A heater's wire guard needs an upright member at each side that carries its wires and fixes it to the head.

- 42 cross wires of 2 mm are welded to the outside of each, over a height of 392 mm.
- Its axis stands 2.5 mm outside the faces of two 0.6 mm steel panels, one above and one below the opening. Their facing edges are 400 mm apart.
- Each panel's edge has a notch 3.6 mm wide and 4.3 mm deep. The panels slide on last, from above and below, and must lock the guard in; no loose fasteners.
- Behind each panel there is room 15 mm inwards and 25 mm along.
- One end must take an M3 screw with an earth lug.
- If someone lifts the heater by its guard, each member takes 31 N.
- The same piece serves left and right: 200,000 a year.

Welding to the wires and plating afterwards settle the material: 3 mm mild steel wire, bent by machine and chromed with the finished guard.

The straight part is 405 mm between the hooks, so each hook crosses its panel a little over 2 mm beyond the edge, inside the notch. It then runs 11 mm inwards and turns along the panel's back for 19 mm. Once the panels are on, the notches close round the hooks and the guard cannot come out until a panel is unscrewed.

Lifting bends the hook over the short step between rod and panel, about 2.8 mm. That is 31 x 2.8 = 87 N mm on a section modulus of 2.65 mm3, or 33 MPa, so 3 mm is ample. The bends have a 4.5 mm centre-line radius.

The last 9 mm of the lower end is flattened to 1.2 mm thick and nearly 6 mm wide, and pierced 3.2 mm for the earth screw. That saves a welded-on tag.

The model, in FreeCAD:

```python
"""Guard rod. Its lower end is flattened and pierced for the earth lead.

z = 0 is the head's underside, 78 mm below the lower panel's edge. The straight part stands on x = 0, and the panels' outer faces are at x = -2.5.
"""

import FreeCAD as App
import Part
from FreeCAD import Vector

GUARD_LOW = 78
GUARD_HIGH = 478
ROD_D = 3
ROD_BEND = 4.5
HOOK_OUT = 2.5
HOOK_L = 11
TOE_L, FLAT_L, FLAT_HOLE = 19, 9, 4.5
FLAT_T, FLAT_W, TOE_Z = 0.4 * ROD_D, 1.96 * ROD_D, GUARD_LOW - HOOK_OUT - TOE_L


def side_rod_line(start_z):
    """Each end goes through a notch and turns behind the panel, which shuts it in"""
    low, high = GUARD_LOW - HOOK_OUT, GUARD_HIGH + HOOK_OUT
    points = [
        Vector(-HOOK_L, 0, start_z),
        Vector(-HOOK_L, 0, low),
        Vector(0, 0, low),
        Vector(0, 0, high),
        Vector(-HOOK_L, 0, high),
        Vector(-HOOK_L, 0, high + TOE_L),
    ]
    edges = []
    last = points[0]
    for before, corner, after in zip(points, points[1:], points[2:]):
        bend_start = corner + (before - corner).normalize() * ROD_BEND
        bend_end = corner + (after - corner).normalize() * ROD_BEND
        centre = bend_start + bend_end - corner
        middle = centre + (corner - centre).normalize() * ROD_BEND
        edges.append(Part.LineSegment(last, bend_start).toShape())
        edges.append(Part.Arc(bend_start, middle, bend_end).toShape())
        last = bend_end
    edges.append(Part.LineSegment(last, points[-1]).toShape())
    return Part.Wire(edges)


round_z = TOE_Z + FLAT_L + 1.2 * ROD_D
rod_section = Part.Wire(
    [Part.Circle(Vector(-HOOK_L, 0, round_z), Vector(0, 0, 1), ROD_D / 2).toShape()]
)
rod = side_rod_line(round_z).makePipeShell([rod_section], True, False)

# The flat, and the neck from it to the round rod
x1, x2 = -HOOK_L - FLAT_T / 2, -HOOK_L + FLAT_T / 2
y = (FLAT_W - FLAT_T) / 2
p1, p2 = Vector(x1, -y, TOE_Z), Vector(x1, y, TOE_Z)
p3, p4 = Vector(x2, y, TOE_Z), Vector(x2, -y, TOE_Z)
flat_section = Part.Wire(
    [
        Part.LineSegment(p1, p2).toShape(),
        Part.Arc(p2, Vector(-HOOK_L, FLAT_W / 2, TOE_Z), p3).toShape(),
        Part.LineSegment(p3, p4).toShape(),
        Part.Arc(p4, Vector(-HOOK_L, -FLAT_W / 2, TOE_Z), p1).toShape(),
    ]
)
flat = Part.Face(flat_section).extrude(Vector(0, 0, FLAT_L))
flat_top = max(flat.Faces, key=lambda face: face.CenterOfMass.z)
neck = Part.makeLoft([flat_top.OuterWire, rod_section], True)

lead_hole = Part.makeCylinder(
    1.6,
    ROD_D,
    Vector(-HOOK_L - ROD_D / 2, 0, TOE_Z + FLAT_HOLE),
    Vector(1, 0, 0),
)

result = rod.fuse([flat, neck]).cut(lead_hole).removeSplitter()
Part.show(result)
```
